A peristaltic pump's rotor has six rollers, and one of these parts at each end carries them. Take the origin on the shaft's axis, in the face toward the rollers. The roller axes lie evenly on 19 mm radius, and each roller ends in a 4 mm journal with a 4 x 9 x 4 mm ball bearing, whose inner ring is 5.6 mm outside and has to turn freely. The shaft's seat is 14.03 mm in diameter. The rotor runs both ways at 150 rpm with 1.3 N m at the peak, shared by both ends. It turns inside a track of 28.3 mm radius, and the pump's wall stands 11 mm behind the origin. A burst tube would wet it. With two in each pump, 80 are needed a year.

Everything here is round about one axis, so I turn the disc from 303 bar, which tolerates a burst tube, and drill the six roller holes and bore their bearing seats to size in the same clamping. That keeps them true to the bore.

The disc is 51 mm across. This leaves 2 mm of metal outside each 9 mm bearing and 2.8 mm to the track. At 8 mm thick it stands 3 mm clear of the wall.

Each bearing sits flush in a 4 mm deep seat. The hole behind it is 7 mm: it clears the 5.6 mm inner ring and leaves a 1 mm shoulder for the outer one.

The 14 mm bore is pressed onto the 14.03 mm seat. That interference holds tens of newton metres over 8 mm of length, and the disc has to pass only 0.65. So there is no key or set screw, and reversing can't work anything loose.

CAD program (CadQuery, mm):

```python
"""Rotor disc. The face at z = 0 looks at the rollers."""

import cadquery as cq

LEAD_IN = 0.5
BEARINGS = {"684": (4, 9, 4, 5.6), "6000": (10, 26, 8, 15.1), "7000": (10, 26, 8, 15.1)}  # bore, outside, width, inner ring
ROLLERS = 6
ROLLER_ORBIT = 19
DISC_D = 51
DISC_T = 8
DISC_SEAT = 14

_, outside, width, _ = BEARINGS["684"]
smallest = cq.selectors.RadiusNthSelector(0)

result = (
    cq.Workplane("XY")
    .circle(DISC_D / 2)
    .extrude(DISC_T)
    .edges("%CIRCLE")
    .chamfer(0.3)
    # shaft seat
    .faces("<Z")
    .workplane(origin=(0, 0, 0))
    .hole(DISC_SEAT)
    .faces("<Z")
    .edges(smallest)
    .chamfer(LEAD_IN)
    # roller bearing seats
    .faces("<Z")
    .workplane(origin=(0, 0, 0))
    .polarArray(ROLLER_ORBIT, 0, 360, ROLLERS)
    .cboreHole(7, outside - 0.01, width)
    .faces("<Z")
    .edges(smallest)
    .chamfer(0.3)
)
```
